This link joins a heavy foundry robot's shoulder to its forearm, 150 a year, and its foot swings between column cheeks 500 mm apart. From the shoulder axis (x forward, y across, z up the link), two reducers bolt on at y = −285 and +117, each with a Ø470 pilot and eighteen M16 on Ø528; the forearm's Ø410 carrier bolts on at z = 1400 from the +y side, its face at y = −308, with fifteen M20 on Ø320 and two Ø16 pins; and a balance cylinder's eye, 80 wide, pulls up to 218 kN on a Ø60 pin at x = −382, z = −46, y = 0. The forearm loads its joint with 24 kN and 26 kNm, doubled in an emergency stop, its stop buffers come round at radius 360, y = −232, two M12 shoulder buffers sit near x = 322, z = 246, and a Ø52 cable bundle passes up inside.

The forearm hangs on the +y side of its carrier, so the link starts between the cheeks and cranks about 350 mm toward −y on its way up. A hollow shape that changes section all along is a casting's job: ductile iron, sand-cast on cores, with walls of about 19 mm.

Its machined faces and bores are cast with 4 mm of stock, for a sand casting 1.9 m long strays by some 3 mm. The link is too long for the shop's mill, and the shop's grinder takes 0.5 at most, which falls 2.5 short of that, so the machining goes out to a firm with a boring mill. The bosses on the pin's lugs are cast 10 long, so that they reach the lugs from under this stock. The rim that centres the forearm's carrier is only 4 high and could shrink to 1 if left as cast, so it is faced too.

The cable leaves through a Ø64 hole at z = 900. There the bending moment is 26 + 24 × 0.5 = 38 kNm on a box about 414 deep, which gives about 15 MPa, or 30 in an emergency stop. Stiffness governs.

The hub is a drum open at both ends for the reducers. Two 50 mm lugs hold the cylinder's pin on both sides of the eye. The head is a dome with three openings, through which the carrier's screws are reached. A cast block below it meets the forearm's buffers, and a hand hole gives access to the cables.

CAD program (FreeCAD, mm):

```python
"""Link arm, from the shoulder axis (A2) to the forearm's axis (A3)."""

import math
import FreeCAD as App
import Part
from FreeCAD import Vector

A2_OUT, A2_UP = 600, 1100  # from the middle of the base's underside
LINK_L = 1400
STOCK = 4  # left on the casting's machined faces and bores for a boring mill, as the casting strays by some 3
BOSS_H = 3  # the heads of the carrier's 12.9 screws bear on machined bosses, and so do pin and eye
WALL = 22  # of the hub's drum; the box above it has 3 less
LEAD_IN = 0.5  # of milled pockets, and of the bores of castings
PITCH = {3: 0.5, 4: 0.7, 5: 0.8, 6: 1, 8: 1.25, 10: 1.5, 12: 1.75, 16: 2, 20: 2.5, 24: 3, 30: 3.5}  # ISO 261
CLEAR = {3: 3.4, 4: 4.5, 5: 5.5, 6: 6.6, 8: 9, 10: 11, 12: 13.5, 16: 17.5, 20: 22, 24: 26, 30: 33}  # ISO 273
HEAD_D = {3: 5.5, 4: 7, 5: 8.5, 6: 10, 8: 13, 10: 16, 12: 18, 16: 24, 20: 30, 24: 36}  # ISO 4762


def polar(r, angle, about=(0, 0)):
    return about[0] + r * math.cos(math.radians(angle)), about[1] + r * math.sin(math.radians(angle))


def circle(r, count, start=0, about=(0, 0)):
    return [polar(r, start + 360 * k / count, about) for k in range(count)]


def plane(origin, x_dir, z_dir):
    x, z = Vector(*x_dir).normalize(), Vector(*z_dir).normalize()
    return App.Placement(Vector(*origin), App.Rotation(x, z.cross(x), z, "ZXY"))


def near(y, x=0, z=0):
    return plane((x, y, z), (1, 0, 0), (0, -1, 0))


def far(y, x=0, z=0):
    return plane((x, y, z), (1, 0, 0), (0, 1, 0))


def rear(x, y=0, z=0):
    return plane((x, y, z), (0, 1, 0), (-1, 0, 0))


def offset(on, height, u=0, v=0):
    """The plane moved along its normal, and to (u, v) on it."""
    return on * App.Placement(Vector(u, v, height), App.Rotation())


def polygon(points):
    return Part.Wire([Part.makeLine(a, b) for a, b in zip(points, points[1:] + points[:1])])


def outline(corners):
    """A face through rounded corners (u, v, radius)."""
    arcs = []
    for before, corner, after in zip(corners[-1:] + corners[:-1], corners, corners[1:] + corners[:1]):
        tip, radius = Vector(corner[0], corner[1], 0), corner[2]
        a = (Vector(before[0], before[1], 0) - tip).normalize()
        b = (Vector(after[0], after[1], 0) - tip).normalize()
        half = a.getAngle(b) / 2
        middle = (a + b).normalize()
        arcs.append((tip + a * (radius / math.tan(half)), tip + middle * (radius / math.sin(half) - radius), tip + b * (radius / math.tan(half))))
    edges = []
    for arc, after in zip(arcs, arcs[1:] + arcs[:1]):
        edges += [Part.makeLine(arc[2], after[0]), Part.Arc(*after).toShape()]
    return Part.Face(Part.Wire(edges))


def hull(*discs):
    """The outline that a band takes round discs (u, v, radius), listed anticlockwise."""
    normals = []
    for a, b in zip(discs, discs[1:] + discs[:1]):
        normals.append(math.degrees(math.atan2(b[1] - a[1], b[0] - a[0]) - math.acos((a[2] - b[2]) / math.dist(a[:2], b[:2]))))
    edges = []
    for k, (disc, after) in enumerate(zip(discs, discs[1:] + discs[:1])):
        sweep_angle = (normals[k] - normals[k - 1]) % 360
        arc = [Vector(*polar(disc[2], normals[k - 1] + sweep_angle * t, disc), 0) for t in (0, 0.5, 1)]
        edges += [Part.Arc(*arc).toShape(), Part.makeLine(arc[2], Vector(*polar(after[2], normals[k], after), 0))]
    return Part.Face(Part.Wire(edges))


def turn(profile, on):
    """Revolves the corners (radius, height) about the plane's normal."""
    face = Part.Face(polygon([Vector(r, 0, h) for r, h in profile]))
    return face.revolve(Vector(0, 0, 0), Vector(0, 0, 1), 360).transformed(on.toMatrix())


def pad(face, on, height):
    """Extrudes a face from a plane."""
    return face.extrude(Vector(0, 0, height)).transformed(on.toMatrix())


def rod(r, on, height):
    return Part.makeCylinder(r, height).transformed(on.toMatrix())


def rectangle(u0, u1, v0, v1, radius):
    return outline([(u, v, radius) for u, v in ((u0, v0), (u1, v0), (u1, v1), (u0, v1))])


def seat(face, r, depth=0, ring=0):
    """Cuts a machined face of radius r on a plane that looks out of the metal; with a depth, a bore with its floor and lead-in.
    ring: how wide the face is, where its middle is open."""
    top = STOCK + 0.5
    if depth:
        return turn([(0, -depth), (r, -depth), (r, -LEAD_IN), (r + LEAD_IN, 0), (r + LEAD_IN, top), (0, top)], face)
    inner = r - ring if ring else 0
    return turn([(inner, 0), (r, 0), (r, top), (inner, top)], face)


def drill(face, spots, kind, d, depth, through=False):
    """Holes from a plane that looks out of the metal. kind: "clear" or "tap" for screws of size d, "ream" to d."""
    full = (CLEAR[d] if kind == "clear" else d) / 2
    profile = [(0, 1), (full, 1)]
    if through or kind == "clear":
        profile += [(full, -depth - 1), (0, -depth - 1)]
    else:
        profile += [(full, -depth)]
        if kind == "tap":
            hole = round(d - PITCH[d] + 0.01, 1) / 2
            drilled = depth + math.ceil(2.5 * PITCH[d])  # how deep the drill's full diameter goes
            profile += [(hole, -depth), (hole, -drilled)]
        else:
            hole, drilled = (d - 0.2) / 2, depth
            profile += [(hole, -depth)]
        profile += [(0, -drilled - hole * math.tan(math.radians(31)))]
    return [turn(profile, offset(face, 0, u, v)) for u, v in spots]


def even(rows, count):
    """Rows at even steps, on curves that pass through the given ones and never overshoot them."""
    steps = [math.dist(a[:4], b[:4]) for a, b in zip(rows, rows[1:])]
    rates = [[(v - u) / h for u, v in zip(a, b)] for a, b, h in zip(rows, rows[1:], steps)]
    slopes = [rates[0], *([2 * p * q / (p + q) if p * q > 0 else 0 for p, q in zip(a, b)] for a, b in zip(rates, rates[1:])), rates[-1]]
    out = []
    for i in range(count):
        s, k = i * sum(steps) / (count - 1), 0
        while k < len(steps) - 1 and s > steps[k]:
            s, k = s - steps[k], k + 1
        t, h = s / steps[k], steps[k]
        out.append([(1 + 2 * t) * (1 - t) ** 2 * a + t * (1 - t) ** 2 * h * p + t * t * (3 - 2 * t) * b + t * t * (t - 1) * h * q for a, b, p, q in zip(rows[k], rows[k + 1], slopes[k], slopes[k + 1])])
    return out


def flow(sections):
    """A smooth loft through closed lists of edges."""
    return Part.makeLoft([Part.Wire(edges) for edges in sections], True, False, False, 8)


def core(sections, counts):
    """A straight-sided loft through the same, with so many corners on each edge."""
    wires = []
    for edges in sections:
        wires.append(polygon([edge.valueAt(edge.FirstParameter + (edge.LastParameter - edge.FirstParameter) * k / n) for edge, n in zip(edges, counts) for k in range(n)]))
    return Part.makeLoft(wires, True, True)


ENTRY_R = 32
DOWEL_D = 16
SHIM_T = 2  # fitted under the carrier of the near shoulder reducer, for two reducers share that axis
EARTH_R = 14  # bare pads for the earth lugs


def trefoil(r, count, step):
    """Three groups of holes, one between each two crankshafts."""
    return [polar(r, middle + step * (k - (count - 1) / 2)) for middle in (90, 210, 330) for k in range(count)]


def across(r):
    return [polar(r, angle) for angle in (210, 330)]


# The reducers of A2 and A3 are two-stage cycloidal units
GEAR_HUB_R = 205
FLANGE_R, FLANGE_END = 290, 48
CASE_R = 235
CASE_SPOTS = circle(264, 18, 10)
CARRIER_SPOTS = trefoil(160, 5, 15)
DOWEL_SPOTS = across(118)  # in the carrier

NEAR_IN = -335
FAR_IN = 165
PIVOT_X = -720
PIVOT_Z = 940
PIN_D = 60
EYE_HALF = 40
EYE_BOSS_R = 37  # beside each eye of the counterbalance, so that only the bearings' inner rings touch
RELIEF_R = 50  # in the middle of a face that a carrier is screwed to
A2_GAUGE = (55, 334)


def leaf(r, spoke, nose, tip, angle=90):
    """One of three pockets between three spokes, about the direction angle."""
    def beside(along, aside, way):
        return polar(aside, angle - 30 * way, polar(along, angle + 60 * way))

    sixty = math.radians(60)
    apex = spoke / 2 / math.sin(sixty)
    bend = math.asin((spoke / 2 + tip) / (r - tip))
    along = (r - tip) * math.cos(bend)
    bend = math.degrees(bend)
    sides = []
    for way in (-1, 1):
        points = [beside(apex / 2 + nose / math.tan(sixty), spoke / 2, way), beside(along, spoke / 2, way),
                  polar(tip, angle + way * (105 - bend / 2), beside(along, spoke / 2 + tip, way)), polar(r, angle + way * (60 - bend))]
        sides.append([Vector(u, v, 0) for u, v in points])
    a, b = sides
    return Part.Face(Part.Wire([
        Part.Arc(b[0], Vector(*polar(apex + nose / math.sin(sixty) - nose, angle), 0), a[0]).toShape(),
        Part.makeLine(a[0], a[1]),
        Part.Arc(a[1], a[2], a[3]).toShape(),
        Part.Arc(a[3], Vector(*polar(r, angle), 0), b[3]).toShape(),
        Part.Arc(b[3], b[2], b[1]).toShape(),
        Part.makeLine(b[1], b[0]),
    ]))


HUB_R = 292
HUB_NEAR, HUB_FAR = NEAR_IN + SHIM_T + FLANGE_END, FAR_IN - FLANGE_END
HEAD_R, HEAD_IN, HEAD_OUT, HEAD_T, HEAD_LEAF = 245, -308, -572, 37, 219
HEAD_PILOT = 4  # a rim round the carrier of A3
CRANK_R, CRANK_LUG_R, CRANK_LUG_T = 385, 70, 50  # the counterbalance's pin
CRANK_L = 2 * (EYE_HALF + 1 + CRANK_LUG_T)
CRANK_ANGLE = math.degrees(math.atan2(PIVOT_Z - A2_UP, PIVOT_X - A2_OUT))  # dead centre with the link upright
CRANK = polar(CRANK_R, CRANK_ANGLE)
BLADE = [(60, 280, 270, -280, -274, 14, 44), (200, 278, 266, -304, -290, 24, 54), (320, 264, 251, -326, -304, 24, 54), (460, 240, 227, -378, -334, -8, 24), (660, 216, 200, -470, -415, -102, -70),
         (857, 207, 188, -545, -484, -208, -180), (1056, 209, 190, -588, -523, -290, -270), (1227, 222, 204, -592, -517, -324, -316), (1400, 238, 222, -564, -466, -330, -322), (1470, 222, 206, -528, -440, -332, -324)]
BUFFER_AT, BUFFER_TILT, BUFFER_YS = (322, 246), 30, (-182, -106)  # the two buffers of A2: their seat, which looks down and out
BUFFER_FACE = plane((BUFFER_AT[0], 0, BUFFER_AT[1]), (0, 1, 0), (math.sin(math.radians(BUFFER_TILT)), 0, -math.cos(math.radians(BUFFER_TILT))))
BOW_Z, BOW_X, BOW_RISE, BOW_Y = 1040, 102, 56, -600
BLOCK_Y, A3_GAUGE_R = -212, 345  # the block that the buffers of A3 meet
HAND_WAY = plane((-245, -165, 430), (0, 1, 0), (-6, 0, 1))
HAND_WAY_R = 50
LINK_EARTH = rear(-HUB_R - 4, -225)
HUB_WAY = App.Placement(Vector(0, 0, 0), App.Rotation(Vector(0, 1, 0), -20)) * rear(-HUB_R, -129)  # where the harness goes in
LINK_WAY = rear(-208, -365, 900)  # and comes out
HEAD_FACE = near(HEAD_IN - HEAD_T - BOSS_H, 0, LINK_L)
LINK_BOSSES = [offset(HEAD_FACE, 0, u, v) for u, v in CARRIER_SPOTS]  # a spot face for each head
BOSS_R = HEAD_D[20] / 2 + 2.5
LINK_SEATS = [
    seat(near(HUB_NEAR), HUB_R + 2, ring=70),  # near hub face
    seat(near(HUB_NEAR), CASE_R, 25),  # near pilot
    seat(far(HUB_FAR), HUB_R + 6, ring=70),  # far hub face
    seat(far(HUB_FAR), CASE_R, 25),  # far pilot
    seat(far(HEAD_IN + HEAD_PILOT, 0, LINK_L), GEAR_HUB_R + 18, ring=20),  # A3 rim face
    seat(far(HEAD_IN + HEAD_PILOT, 0, LINK_L), GEAR_HUB_R, HEAD_PILOT),  # A3 carrier pilot
    seat(LINK_EARTH, EARTH_R + 3),  # earth pad
]
for out, back, way in ((near, far, -1), (far, near, 1)):
    LINK_SEATS += [
        seat(out(way * CRANK_L / 2, *CRANK), 54),  # pin face
        seat(back(way * (EYE_HALF + 1), *CRANK), EYE_BOSS_R + 4),  # eye face
        seat(out(way * CRANK_L / 2, *CRANK), PIN_D / 2, CRANK_LUG_T + 2 * STOCK),  # crank pin bore
    ]
LINK_SEATS += [seat(face, BOSS_R) for face in LINK_BOSSES]
LINK_HOLES = [
    *drill(near(HUB_NEAR), CASE_SPOTS, "tap", 16, 26),  # near reducer
    *drill(far(HUB_FAR), CASE_SPOTS, "tap", 16, 26),  # far reducer
    *drill(HEAD_FACE, CARRIER_SPOTS, "clear", 20, HEAD_T + BOSS_H),  # A3 carrier
    *drill(BUFFER_FACE, [(y, 0) for y in BUFFER_YS], "tap", 12, 24),  # A2 buffers
    *drill(LINK_EARTH, [(0, 0)], "tap", 8, 14),  # earth
    *drill(near(BOW_Y, 0, BOW_Z), [(-BOW_X, 0), (BOW_X, 0)], "tap", 16, 24),  # hose straps
    *drill(near(BOW_Y, 0, BOW_Z), [(0, BOW_RISE)], "tap", 8, 14),  # hose clip
    # Each axis has a mastering hole that goes through and a blind one that turns against it.
    # At zero they lie in line, and the fitter's gauge enters both.
    *drill(near(NEAR_IN + 4, *A2_GAUGE), [(0, 0)], "ream", 8, 13),
    *drill(far(BLOCK_Y, 0, LINK_L - A3_GAUGE_R), [(0, 0)], "ream", 8, 14),
    # Dowels go through the same wall as the carrier's screws
    *drill(HEAD_FACE, DOWEL_SPOTS, "ream", DOWEL_D, HEAD_T + BOSS_H, through=True),
]


def blade_section(row, wall=0):
    z, half, crease, near_crown, near_crease, far_crease, far_crown = row
    half, crease, near_y, far_y = half - wall, crease - wall, near_crease + wall, far_crease - wall
    corners = [Vector(-crease, near_y, z), Vector(crease, near_y, z), Vector(crease, far_y, z), Vector(-crease, far_y, z)]
    crowns = [Vector(0, near_crown + wall, z), Vector(half, (near_y + far_y) / 2, z), Vector(0, far_crown - wall, z), Vector(-half, (near_y + far_y) / 2, z)]
    return [Part.Arc(a, crown, b).toShape() for a, crown, b in zip(corners, crowns, corners[1:] + corners[:1])]


def head_dome():
    """The head is a dome."""
    def at(r, y):
        return Vector(0, y, LINK_L - r)

    line = [at(10, HEAD_OUT), at(0, HEAD_OUT), at(0, HEAD_IN + HEAD_PILOT + STOCK), at(GEAR_HUB_R + 14, HEAD_IN + HEAD_PILOT + STOCK),
            at(GEAR_HUB_R + 16, HEAD_IN - 3), at(HEAD_R, HEAD_IN - 3), at(HEAD_R, HEAD_IN - 80)]
    edges = [Part.makeLine(a, b) for a, b in zip(line, line[1:])]
    edges.append(Part.Arc(at(HEAD_R, HEAD_IN - 80), at(HEAD_R - 3, HEAD_IN - 116), at(HEAD_R - 14, HEAD_IN - 150)).toShape())
    edges.append(Part.Arc(at(HEAD_R - 14, HEAD_IN - 150), at(130, HEAD_OUT + 33), at(10, HEAD_OUT)).toShape())
    return Part.Face(Part.Wire(edges)).revolve(Vector(0, 0, LINK_L), Vector(0, 1, 0), 360)


def hose_bow():
    """A bow to strap a customer's hoses to."""
    radius = (BOW_X ** 2 + BOW_RISE ** 2) / 2 / BOW_RISE
    centre = (0, BOW_RISE - radius)
    slope = math.degrees(math.atan2(radius - BOW_RISE, BOW_X))
    outer, inner = [[Vector(*polar(r, a, centre), 0) for a in (180 - slope, 90, slope)] for r in (radius + 15, radius - 15)]
    band = Part.Face(Part.Wire([
        Part.Arc(outer[0], outer[1], outer[2]).toShape(),
        Part.makeLine(outer[2], inner[2]),
        Part.Arc(inner[2], inner[1], inner[0]).toShape(),
        Part.makeLine(inner[0], outer[0]),
    ]))
    bow = pad(band, near(BOW_Y + 66, 0, BOW_Z), 66)
    return bow.multiFuse([rod(20, near(BOW_Y + 66, x, BOW_Z), 66) for x in (-BOW_X, BOW_X)]).removeSplitter()


def link_skin():
    link = flow([blade_section(row) for row in even(BLADE, 14)])
    link = link.cut(rod(HUB_R + 2, near(HUB_NEAR - STOCK), 60))
    link = link.cut(rod(FLANGE_R + 8, far(HEAD_IN + 4, 0, LINK_L), 60))
    parts = [rod(HUB_R, far(HUB_NEAR - STOCK), HUB_FAR - HUB_NEAR + 2 * STOCK), head_dome()]
    for y, side in ((-EYE_HALF - 1, near), (CRANK_L / 2, far)):
        parts.append(pad(hull((*CRANK, CRANK_LUG_R), (*polar(150, CRANK_ANGLE), 135)), near(y - BOSS_H), CRANK_LUG_T - 2 * BOSS_H))
        parts.append(rod(EYE_BOSS_R, offset(side(0, *CRANK), EYE_HALF + 1 - STOCK), 2 * BOSS_H + STOCK))
        parts.append(rod(50, offset(side(0, *CRANK), CRANK_L / 2 - 2 * BOSS_H), 2 * BOSS_H + STOCK))
    parts.append(rod(EARTH_R, offset(LINK_EARTH, -10), STOCK + 10))
    buffer_seat = rectangle(BUFFER_YS[0] - 42, BUFFER_YS[1] + 42, -90, 36, 28).transformed(BUFFER_FACE.toMatrix())
    buffer_root = rectangle(BUFFER_YS[0] - 22, BUFFER_YS[1] + 22, -72, -8, 28).transformed(offset(BUFFER_FACE, -110).toMatrix())
    parts.append(Part.makeLoft([buffer_seat.OuterWire, buffer_root.OuterWire], True, True))
    parts.append(pad(outline([(-88, LINK_L - 384, 12), (66, LINK_L - 384, 12), (56, LINK_L - 304, 8), (-74, LINK_L - 304, 8)]), near(BLOCK_Y), 126))
    parts.append(hose_bow())
    return link.multiFuse(parts)


def link_room():
    room = core([blade_section(row, WALL - 3) for row in even(BLADE, 14)[:13]], (5, 2, 5, 2))
    walls = [rod(HEAD_LEAF + 22, near(HEAD_IN + 50, 0, LINK_L), 400), rod(FLANGE_R + 24, near(HEAD_IN + 50, 0, LINK_L), 62)]
    for side, face in ((near, HUB_NEAR), (far, HUB_FAR)):
        walls.append(rod(HUB_R + 2, offset(side(face), -46), 60))
    walls.append(rod(HUB_R + WALL, near(HUB_NEAR + 20), 90))  # ties the near wall to the hub
    for wall in walls:
        room = room.cut(wall)

    parts = [
        rod(GEAR_HUB_R - STOCK, far(HEAD_IN + STOCK, 0, LINK_L), HEAD_PILOT + 1),
        turn([(0, -5), (RELIEF_R, -5), (RELIEF_R, 3), (20, 3), (16, 210), (0, 210)], near(HEAD_IN, 0, LINK_L)),
        pad(rectangle(-62, 40, LINK_L - 364, LINK_L - 326, 10), near(-236), 115),
        pad(rectangle(BUFFER_YS[0] - 14, BUFFER_YS[1] + 14, -64, -24, 12), offset(BUFFER_FACE, -42), -85),
    ]
    pilot = CASE_R
    parts.append(turn([(0, HUB_NEAR - 5), (pilot - STOCK, HUB_NEAR - 5), (pilot - STOCK, HUB_NEAR + 22), (pilot + 3, HUB_NEAR + 22), (pilot + 3, HUB_NEAR + 46), (HUB_R - WALL, HUB_NEAR + 70),
                       (HUB_R - WALL, HUB_FAR - 70), (pilot + 3, HUB_FAR - 46), (pilot + 3, HUB_FAR - 22), (pilot - STOCK, HUB_FAR - 22), (pilot - STOCK, HUB_FAR + 5), (0, HUB_FAR + 5)],
                      plane((0, 0, 0), (0, 0, 1), (0, 1, 0))))
    for angle in (90, 210, 330):
        parts.append(pad(leaf(HEAD_LEAF, 20, 130, 10, angle), near(HEAD_IN - HEAD_T, 0, LINK_L), 280))
    parts.append(rod(PIN_D / 2 - STOCK, far(-CRANK_L / 2 - 10, *CRANK), CRANK_L + 20))
    parts.append(rod(HAND_WAY_R, offset(HAND_WAY, -45), 60))
    for way in (HUB_WAY, LINK_WAY):
        parts.append(rod(ENTRY_R, offset(way, -45), 60))
    room = room.multiFuse(parts)

    # the metal that stands under the faces of the carrier's screws
    return room.cut([rod(BOSS_R - 0.5, offset(face, -BOSS_H - 1), BOSS_H + 1 + STOCK) for face in LINK_BOSSES])


link = link_skin().cut(link_room())
for tool in LINK_SEATS:
    link = link.cut(tool)
link = link.cut(LINK_HOLES)

result = link.removeSplitter()
Part.show(result)
```
